This part is the shell of a small inductive sensor's head. It surrounds a coil at the front, a circuit board and a cable end, and clear resin fills it afterwards. Distances run back from the sensing face.

- Outside: straight, 4 h9, for a split clamp with a 4 H7 bore that grips the front 12 mm.
- Front end piece: its rim ends at 0.4, and its Ø3.55 skirt is glued inside the shell.
- Rear end piece: its rim starts at 26.4, with the same Ø3.55 skirt, also glued.
- The board with its parts needs a round passage of Ø3.35.
- A lamp on one side of the board, centred at 15.5, must be seen from outside.
- The shell must help to shield the coil's sides from the steel clamp.
- Coolant, -10 to 60 °C.
- 50,000 a year.

Between a 4 mm outside and a Ø3.55 skirt there is room for little more than a foil. A bore of 3.6 gives the glue 0.025 a side and leaves a wall of 0.2. Stainless steel 304 stays stiff and rust-free at that thickness.

Drawn tube already has this bore, so it needs no boring: it is cut off and ground, to length and outside to h9. Drilling such a long bore in Ø4 bar 50,000 times would cost far more.

The tube runs from 0.4 to 26.4, so it is 26 long and both rims seat on its square ends. The board's passage keeps 0.12 of clearance a side.

One Ø1 hole, drilled through one wall only at 15.5, lets the lamp shine out 3 mm behind the clamp's edge. Resin will close it. The wall suits an even clamp; a set screw would dent it.

The model, in build123d:

```python
"""Barrel."""

from build123d import *

HEAD_D, HEAD_L = 4, 27  # h9, for a clamp bore 4 H7
CAP_RIM = 0.4
REAR_RIM = 0.6
WINDOW_D, WINDOW_AT = 1, 15.5  # the lamp shines out here
BORE = 3.6

with BuildPart() as barrel:
    with BuildSketch(Plane.XY.offset(CAP_RIM)):
        Circle(HEAD_D / 2)
        Circle(BORE / 2, mode=Mode.SUBTRACT)
    extrude(amount=HEAD_L - CAP_RIM - REAR_RIM)
    with BuildSketch(Plane.YZ), Locations((0, WINDOW_AT)):
        Circle(WINDOW_D / 2)
    extrude(amount=HEAD_D, mode=Mode.SUBTRACT)

result = barrel.part
```
